In a small mobile robot this part forms the inner wall of the left battery bay and holds the battery's socket. Sizes run from the drive axle (x forward), the centre plane (y left) and the floor (z up). It stands on a pan at z = 16.9, on M4 studs at x = -95, -40 and 9, y = 30, and is screwed to the side of a beam at y = 44.5 by two M4 screws at x = -110 and -62, z = 62.75. The battery (6 kg, 76 wide, 181 high, x = -140.5 to 26.5) slides in from the rear between this part and a soft 4 mm pad on a wall at y = 127.1. In a crash it pushes forward with 600 N at y = 80.5. The socket, 16 x 8.4 with screws 25 apart, faces rearward at y = 22.5, z = 185. A lead clip needs an M3 screw at x = -20, z = 180. A warm charger stands inboard; a motor begins at x = 47. 100 a year.

One piece has to guide, stop and hold down the battery, so I bend it from a single blank of 3 mm 5052, laser-cut. The foot turns inboard over the studs. The top flange turns outboard at z = 200.5, 2.6 mm above the battery, and keeps it from jumping. The front flange stands at x = 30 and is 125 mm high. With 600 N acting 33 mm from the wall it sees 600 x 33/(125 x 3.04²/6) = 103 MPa, against a yield of about 190. In 1.9 mm sheet the same flange would reach 263 MPa and bend.

A rear tab, 22 mm high, carries the socket, with M3 threads cut straight into the sheet. The beam and clip screws are countersunk from the battery's side, because the case slides over them. Three windows let air reach the charger; they stay clear of the bends and the beam screws.

The model, in build123d:

```python
"""Left divider. Inner wall of a battery bay, with the foot, the hold-down, the front stop and a tab for the battery's socket."""

import math
from build123d import *

SHEET = 1.9
PLATE = 3.04
CLEAR = {2: 2.1, 2.5: 2.8, 3: 3.4, 4: 4.5, 5: 5.5}
SUNK_HEAD = 2.24  # ISO 10642 head, in thread diameters
BELLY = 15
PAN_TOP = BELLY + SHEET
BAY_Y, DIVIDER_X, STOP_X, STOP_Y, STOP_Z = 47.5, (-118, 20), 30, 100, (40, 165)
SOCKET_X, SOCKET_Y, SOCKET_Z, SOCKET_TAB = DIVIDER_X[0] - 2 * PLATE, 22.5, 185, (4, 22)  # the tab's free end, and its height
XT60_CUT = (16.5, 9)
XT60_SCREWS = 25
LEAD_CLIP_AT = (-20, 180)
HOLD_DOWN_Z, HOLD_DOWN_Y, FOOT_Y = 200.5, 68, 22
DIVIDER_STUDS = [(x, 30) for x in (-95, -40, 9)]
BEAM_T = 9.5
BEAM_SCREWS_X = (-110, -62)
CASTOR_H = 58


def polar(r, angle):
    return r * math.cos(math.radians(angle)), r * math.sin(math.radians(angle))


def facing(point, angle):
    """An upright plane that looks along the compass angle: x to the right as seen from outside, y up."""
    return Plane(point, x_dir=polar(1, angle + 90), z_dir=polar(1, angle))


SOCKET_SCREWS = [SOCKET_Y + s * XT60_SCREWS / 2 for s in (-1, 1)]


def bent(line, t):
    """Section of bent sheet: one face follows the line, the metal lies to its left."""
    points = [Vector(p) for p in line]
    ways = [(b - a).normalized() for a, b in zip(points, points[1:])]
    lefts = [Vector(-w.Y, w.X) for w in ways]
    mitres = [p + (a + b) * (t / (1 + a.dot(b))) for p, a, b in zip(points[1:], lefts, lefts[1:])]
    with BuildSketch() as section:
        Polygon(*points, points[-1] + lefts[-1] * t, *mitres[::-1], points[0] + lefts[0] * t, align=None)
        for p, q, a, b in zip(points[1:], mitres, ways, ways[1:]):
            outer, inner = (p, q) if a.cross(b).Z > 0 else (q, p)
            fillet(section.vertices().sort_by_distance(outer)[0], 2 * t)
            fillet(section.vertices().sort_by_distance(inner)[0], t)
    return section.sketch


inner = BAY_Y - PLATE
with BuildPart() as divider:
    section = [(FOOT_Y, PAN_TOP), (BAY_Y, PAN_TOP), (BAY_Y, HOLD_DOWN_Z), (HOLD_DOWN_Y, HOLD_DOWN_Z)]
    extrude(Plane.YZ.offset(DIVIDER_X[0]) * bent(section, PLATE), DIVIDER_X[1] - DIVIDER_X[0])
    extrude(Plane.XY.offset(STOP_Z[0]) * bent([(DIVIDER_X[1], inner), (STOP_X + PLATE, inner), (STOP_X + PLATE, STOP_Y)], PLATE), STOP_Z[1] - STOP_Z[0])
    tab = bent([(DIVIDER_X[0] + 1, BAY_Y), (SOCKET_X, BAY_Y), (SOCKET_X, SOCKET_TAB[0])], PLATE)
    extrude(Plane.XY.offset(SOCKET_Z) * tab, SOCKET_TAB[1] / 2, both=True)
    with BuildSketch(Plane.YZ.offset(SOCKET_X)):
        with Locations((SOCKET_Y, SOCKET_Z)):
            RectangleRounded(*XT60_CUT, 0.5)
        with Locations(*[(y, SOCKET_Z) for y in SOCKET_SCREWS]):
            Circle(1.5)
    extrude(amount=PLATE, mode=Mode.SUBTRACT)
    with BuildSketch(Plane.XZ.offset(-BAY_Y)):  # air round the charger
        with Locations((-80, 125), (-20, 125)):
            RectangleRounded(52, 76, 10)
        with Locations((-20, 55)):
            RectangleRounded(52, 36, 10)
    extrude(amount=PLATE, mode=Mode.SUBTRACT)
    with Locations(*[facing((x, BAY_Y, CASTOR_H + BEAM_T / 2), 90) for x in BEAM_SCREWS_X]):
        CounterSinkHole(2.4, 2 * SUNK_HEAD, PLATE, 90)
    with Locations(facing((LEAD_CLIP_AT[0], BAY_Y, LEAD_CLIP_AT[1]), 90)):
        CounterSinkHole(CLEAR[3] / 2, 1.5 * SUNK_HEAD, PLATE, 90)
    with Locations(*[(x, y, PAN_TOP + PLATE) for x, y in DIVIDER_STUDS]):
        Hole(CLEAR[4] / 2, PLATE)

result = divider.part
```
